An intermediate belt shaft in a robot's forearm turns in two 6002 ball bearings (15 × 32 × 9 mm, 2 mm apart), and this part holds them and slides to tension a belt. From the floor pad it stands on, the bearings fill the height from 5 mm below to 15 mm above; the floor has an opening 41 mm wide and 47 mm long, in the sliding direction, round the shaft. Four M5 screws come up through slots 5.5 mm wide, 14 mm fore and aft and 30 mm to each side of the shaft. An M4 tension bolt comes from the rear, 5 mm above the pad. A retaining disc, held by three M3 screws on a 40 mm circle, closes the top; a pulley turns from 17 mm up. At peak the upper bearing pushes with 1.1 kN and the lower with 0.6 kN the other way; 300 a year.

Both bearings need one true bore, so the housing is turned from 6061-T6 and the 32 mm bore is finished in a single chucking. A 3 mm lip with a 27 mm opening supports the lower outer ring.

The bearings reach below the pad, so a 40 mm spigot goes down through the floor's opening. It has 0.5 mm on each side and stays clear of the floor: the M5 screws, with 0.25 mm on each side in their slots, guide the housing as it slides.

A foot 80 mm across and 10 mm thick spreads the load and gives the four M5 screws their full thread. Above the foot the wall round the bearings is 8 mm, enough for the M3 threads.

The rear of the foot is milled flat 32 mm from the axis, which gives the tension bolt a square face. Its thread is blind, and about 1.8 mm of metal remains between the drill's point and the bearing bore.

CAD program (build123d, mm):

```python
"""Idler housing. The shaft's axis is x = y = 0 and the rear is toward -x; the floor pad lies at z = 276, not at 0."""

import math
from collections import namedtuple
from build123d import *

DOWN = (0, 0, -1)
AHEAD = (1, 0, 0)
PITCH = {2.5: 0.45, 3: 0.5, 4: 0.7, 5: 0.8, 6: 1, 8: 1.25, 10: 1.5, 12: 1.75}  # ISO 261 coarse
CORE = {2.5: 2.05, 3: 2.5, 4: 3.3, 5: 4.2, 6: 5, 8: 6.8, 10: 8.5, 12: 10.2}  # tap drills
DRILL_POINT = 140
Holes = namedtuple("Holes", "kind d points way depth through", defaults=[False])  # kind: drill, tap, ream or flat (a counterbore)


class Radius(float):
    """The size of a square outside corner of a turned profile that is rounded instead of chamfered."""


def ring(pcd, count, start=0.0, x=0.0):
    return [(x + pcd / 2 * math.cos(a), pcd / 2 * math.sin(a)) for a in (math.radians(start + 360 * k / count) for k in range(count))]


def pairs(*points):
    """Each (x, y) on both sides of the middle plane."""
    return [(x, side * y) for x, y in points for side in ((-1, 1) if y else (1,))]


def level(points, z):
    return [(x, y, z) for x, y in points]


PAD_Z = 276
JACK_Z = 281
BEARING, BEARING_Z = (15, 32, 9), (271, 282)  # 6002
HOUSING_Z, HOUSING_FOOT, HOUSING_FLAT, HOUSING_D, HOUSING_SPIGOT = (268, 291), (80, 10), -32, 48, 40
HOUSING_SCREWS = pairs((-14, 30), (14, 30))
RETAINER_SCREWS = ring(40, 3)


def corners(profile):
    """The points (r, z) of a profile whose corners may carry a third number, their chamfer or Radius."""
    points = []
    for before, point, after in zip(profile[-1:] + profile[:-1], profile, profile[1:] + profile[:1]):
        ways = [tuple((q - p) / math.dist(point[:2], other[:2]) for p, q in zip(point[:2], other)) for other in (before, after)]
        points += [(point[0] + point[2] * r, point[1] + point[2] * z) for r, z in ways] if len(point) > 2 else [point]
    return points


def half_section(profile):
    rounded = [point for point in profile if isinstance(point[-1], Radius)]
    face = Face(Wire.make_polygon([(r, 0, z) for r, z in corners([point[:2] if point in rounded else point for point in profile])]))
    for r, z, size in rounded:
        face = face.fillet_2d(size, [face.vertices().sort_by_distance((r, 0, z))[0]])
    return face


def facing(point, way):
    """The place at a point whose z runs along way."""
    return Plane(point, x_dir=(0, 1, 0) if abs(way[2]) < 0.5 and abs(way[1]) < 1e-9 else (1, 0, 0) if abs(way[2]) > 0.5 or abs(way[0]) < 1e-9 else (0, 0, 1), z_dir=way).location


def sink(*hole_sets):
    """Cuts holes. A blind thread is drilled three pitches deeper, a blind reamed hole 1.5 deeper; both end in the drill's point."""
    tools = []
    for holes in hole_sets:
        r, deep = holes.d / 2, holes.depth
        pilot, extra = (CORE[holes.d] / 2, 3 * PITCH[holes.d]) if holes.kind == "tap" else (r - 0.1, 1.5) if holes.kind == "ream" else (r, 0)
        tip = pilot / math.tan(math.radians(DRILL_POINT / 2))
        end = [(0, deep)] if holes.through or holes.kind == "flat" else [(pilot, deep), (pilot, deep + extra)] * bool(extra) + [(0, deep + extra + tip)]
        tool = Solid.revolve(half_section([(0, 0), (r, 0), (r, deep), *end]), 360, Axis.Z)
        tools += [facing(point, holes.way) * tool for point in holes.points]
    add(tools, mode=Mode.SUBTRACT)


def thread_depth(engaged, m):
    return math.ceil(2 * (engaged + 1.6 * PITCH[m])) / 2


def block(x0, x1, y0, y1, z0, z1, mode=Mode.ADD):
    add(Solid.make_box(x1 - x0, y1 - y0, z1 - z0, Plane((x0, y0, z0))), mode=mode)


HOUSING_PROFILE = [(BEARING[1] / 2 - 2.5, HOUSING_Z[0], 0.4), (HOUSING_SPIGOT / 2, HOUSING_Z[0], 0.8), (HOUSING_SPIGOT / 2, PAD_Z), (HOUSING_FOOT[0] / 2, PAD_Z, 0.4), (HOUSING_FOOT[0] / 2, PAD_Z + HOUSING_FOOT[1], 0.4),
                   (HOUSING_D / 2, PAD_Z + HOUSING_FOOT[1]), (HOUSING_D / 2, HOUSING_Z[1], 0.4), (BEARING[1] / 2, HOUSING_Z[1], 0.5), (BEARING[1] / 2, BEARING_Z[0]), (BEARING[1] / 2 - 2.5, BEARING_Z[0])]
HOUSING_HOLES = [Holes("tap", 3, level(RETAINER_SCREWS, HOUSING_Z[1]), DOWN, thread_depth(6.5, 3)), Holes("tap", 5, level(HOUSING_SCREWS, PAD_Z + HOUSING_FOOT[1]), DOWN, HOUSING_FOOT[1], True)]
JACK_HOLES = [Holes("tap", 4, [(HOUSING_FLAT, 0, JACK_Z)], AHEAD, thread_depth(10.2, 4))]

with BuildPart() as housing:
    revolve(half_section(HOUSING_PROFILE), Axis.Z)
    block(-HOUSING_FOOT[0], HOUSING_FLAT, -HOUSING_FOOT[0], HOUSING_FOOT[0], *HOUSING_Z, Mode.SUBTRACT)
    sink(*HOUSING_HOLES, *JACK_HOLES)

result = housing.part
```
